Behind a lift truck's mast, a flat bar 20 mm thick and 70 mm high runs back from the outside of each rail and round to the other. Two tie rods a side pull this bar upward, 62 and 137 mm behind the rail's back edge, with up to 16 kN each. The part braces the corner between the bar's top edge and the rail's flat outer face, which are flush with each other on the inside. A hydraulic barrel stands against the rail and ends 53 mm ahead of its back edge. The load comes with every lift, at -25 °C, and 300 are needed a year.

Without a brace the bar leaves the rail as a bare cantilever. The two rods bend it there with 16 x (62 + 137) = 3.2 kNm, which is 195 MPa in a 20 x 70 mm bar, right at a weld and at every lift.

A 10 mm plate of S235 standing on the bar moves the bare section back to where the plate ends, 82 mm behind the rail. Only the rear rod still bends it there: 16 kN x 55 mm = 0.9 kNm, or 54 MPa.

The plate laps 33 mm onto the rail, which stays 20 mm clear of the barrel, and climbs 155 mm for a long weld. It is half as thick as the bar, so a fillet fits beside it on the bar's edge. The free edge slopes down and back through a 30 mm radius, so the plate is 155 mm high at the rail but only 60 mm where it ends. It is laser-cut, with no further work.

The model, in CadQuery:

```python
"""Tie gusset. x runs back, with the rail's back edge at 483; z runs up from the floor, with the bar's top edge at 1590; y = 0 is the middle of the plate's thickness."""

import cadquery as cq

TIE_H = 70
TIE_ZS = (1555, 2980, 3755)

z = TIE_ZS[0] + TIE_H / 2
result = (
    cq.Workplane("XZ")
    .polyline([(450, z), (565, z), (565, z + 60), (525, z + 98), (508, z + 155), (450, z + 155)])
    .close()
    .extrude(5, both=True)
    .edges("|Y")
    .edges(cq.selectors.NearestToPointSelector((525, 0, z + 98)))
    .fillet(30)
)
```
